- Closes the opening in a robot's skirt through which the cleaning head is changed. Opens 90 degrees by hand and stays shut while driving.
- Datum: hinge pin's axis; heights from the floor; depths from the skirt's face at the rim.
- Opening: 6 mm ahead of the pin to 124 mm behind; open at the rim, 25 mm up; top edge from 70 mm high at the rear (radius 6) to 132 mm at the front (radius 40). The skirt leans in by 1 degree; the opening's front 73 mm curve in, radius 165.
- Pin: 4 mm, upright, 10.1 mm deep, free from 45 to 70 mm high above a fixed knuckle 8.6 mm across.
- Steel catch plate: 3.5 mm deep, 114 to 124 mm behind the pin, up to 47 mm high.
- Marker disc, 54 x 1.4 mm: 35.6 mm behind the pin, 68 mm high.
- Room: 4 mm outward; the head's fittings begin 6 mm deep; above 70 mm high and within 36 mm of the pin, the head begins 13.5 mm deep. The head ends 9.6 mm behind the pin.
- Shoes, splashes. 1,500 a year.

There are only 6 mm between the skirt's face and the cleaning head, so the door is a shallow dish. Its 2.5 mm face stands 2 mm proud of the rim, and an edge, deeper at the front where the skirt curves away, follows the opening with a gap of about 0.8 mm, except at the hinge.

A flat ABS face this size would give under a shoe. Ribs 1.6 mm thick stand 3 mm high behind it, in both directions, and end 2.5 mm short of the head's fittings.

Two lugs reach in to the pin. The lower one rests on the knuckle at 45 mm, and the upper one is 20 mm higher to keep the door from sagging. They are drilled together to 4.1 mm, so they line up. Round the knuckle the door is cut away so that it can swing. This cut ends at 46 mm, so that the edge keeps its full depth above the knuckle. Run on past the pin's top, it would leave a gap of about 9 mm between the front edge and the skirt, where splashes get in. The full edge stands so close that it would touch the pin near the top. The 4.1 mm drill, run on to 70 mm high, therefore takes up to 0.2 mm off its inner face and leaves the pin 0.05 mm of play there, as in the lugs. With the door open the edge reaches 9 mm behind the pin, just short of the head.

A 6 x 3 mm magnet bonded inside meets the catch plate. The disc lies in a 1 mm recess. The door is moulded face first, with all ribs and lugs along the pull.

The model, in CadQuery:

```python
"""Module door, drawn shut in its place on the robot.

The origin is the robot's middle on the floor: x forward, y to the left, z up. The hinge pin's axis is at COVER_PIN (x, y),
and the skirt's face at the rim is at y = -SKIRT_HALF.
"""

import math
import cadquery as cq

CORNER = 86.5
RIM = 25
SKIRT_HALF = 251.5
NOTCH = [(30, 20), (31, 70), (158, 132), (160, 20)]
NOTCH_RADII = (6, 40)  # at the second and third corners
COVER_FACE, DISC_AT, DISC_D = 253.5, (118, 68), 54
COVER_PIN = (153.6, -241.4)
COVER_KNUCKLE = 45
COVER_LUGS = (45.1, 65)


def inset(corners, by):
    """The same clockwise corners moved inward."""
    points, out = [cq.Vector(*c) for c in corners], []
    for k, p in enumerate(points):
        a, b = p - points[k - 1], points[(k + 1) % len(points)] - p
        m, n = (e.cross(cq.Vector(0, 0, 1)).normalized() for e in (a, b))
        p = p + (m + n) * (by / (1 + m.dot(n)))
        out.append((p.x, p.y))
    return out


def arc_ends(before, corner, after, radius):
    """Where a corner's rounding starts and ends."""
    here = cq.Vector(*corner)
    back = (cq.Vector(*before) - here).normalized()
    on = (cq.Vector(*after) - here).normalized()
    leg = radius / math.tan(back.getAngle(on) / 2)
    return [(p.x, p.y) for p in (here + back * leg, here + on * leg)]


def notch_plug(corners, by, depth):
    """A drafted plug with the notch's rounded corners, from y = -225 outward."""
    low_left, left, top, low_right = corners
    top_start, top_end = arc_ends(low_right, top, left, NOTCH_RADII[1] - by)
    left_start, left_end = arc_ends(top, left, low_left, NOTCH_RADII[0] - by)
    return (
        cq.Workplane("XZ", origin=(0, -225, 0))
        .moveTo(*low_right)
        .lineTo(*top_start)
        .tangentArcPoint(top_end, relative=False)
        .lineTo(*left_start)
        .tangentArcPoint(left_end, relative=False)
        .lineTo(*low_left)
        .close()
        .extrude(depth, taper=0.6)
    )


def skin(low, high, under):
    """The skirt's body, a rounded square leaning in by 1 degree."""
    half = SKIRT_HALF - (low - RIM) * math.tan(math.radians(1)) - under
    return (
        cq.Workplane("XY", origin=(0, 0, low))
        .rect(2 * CORNER, 2 * CORNER)
        .offset2D(half - CORNER)
        .extrude(high - low, taper=1)
    )


DOOR_FIT = (0.8, 1.5)
gap, under = DOOR_FIT

# The cup that fills a notch of the skirt, its wall ending along the skirt's skin
outer = inset(NOTCH, gap - 0.3)
room = [(u, -60) if v < RIM else (u, v) for u, v in inset(NOTCH, gap + 2.2)]
part = (
    notch_plug(outer, gap - 0.3, COVER_FACE - 225)
    .cut(notch_plug(room, gap + 2.2, COVER_FACE - 2.5 - 225))
    .cut(skin(-60, 160, under))
    .cut(cq.Workplane("XY", origin=(0, -300, 0)).box(200, 100, RIM, centered=False))
)
disc = (
    cq.Workplane("XZ", origin=(DISC_AT[0], -COVER_FACE, DISC_AT[1]))
    .circle((DISC_D + 0.2) / 2)
    .extrude(-1)
)
part = part.cut(disc)

x, y = COVER_PIN

# above this the edge keeps its full depth
knuckle_room = cq.Workplane("XY", origin=(140, y - 5, 0)).box(
    30, -220 - (y - 5), COVER_KNUCKLE + 1, centered=False
)
part = part.cut(knuckle_room)

for z in COVER_LUGS:
    lug = (
        cq.Workplane("ZX", origin=(x - 0.4, -252, z + 1.8))
        .rect(3.6, 8.4)
        .extrude(y + 4.4 + 252, taper=0.6)
    )
    part = part.union(lug)

for u, v in ((52, 70), (74, 82), (96, 92), (118, 96), (138, 88)):
    part = part.union(
        cq.Workplane("XY", origin=(u - 0.8, -251.5, 29)).box(1.6, 3.5, v - 29, centered=False)
    )
for v in (32, 52, 68):
    part = part.union(
        cq.Workplane("XY", origin=(46, -251.5, v - 0.8)).box(100, 3.5, 1.6, centered=False)
    )

pin = (
    cq.Workplane("XY", origin=(x, y, COVER_KNUCKLE))
    .circle(4.1 / 2)
    .extrude(COVER_LUGS[1] + 5 - COVER_KNUCKLE)
)
result = part.cut(pin)
```
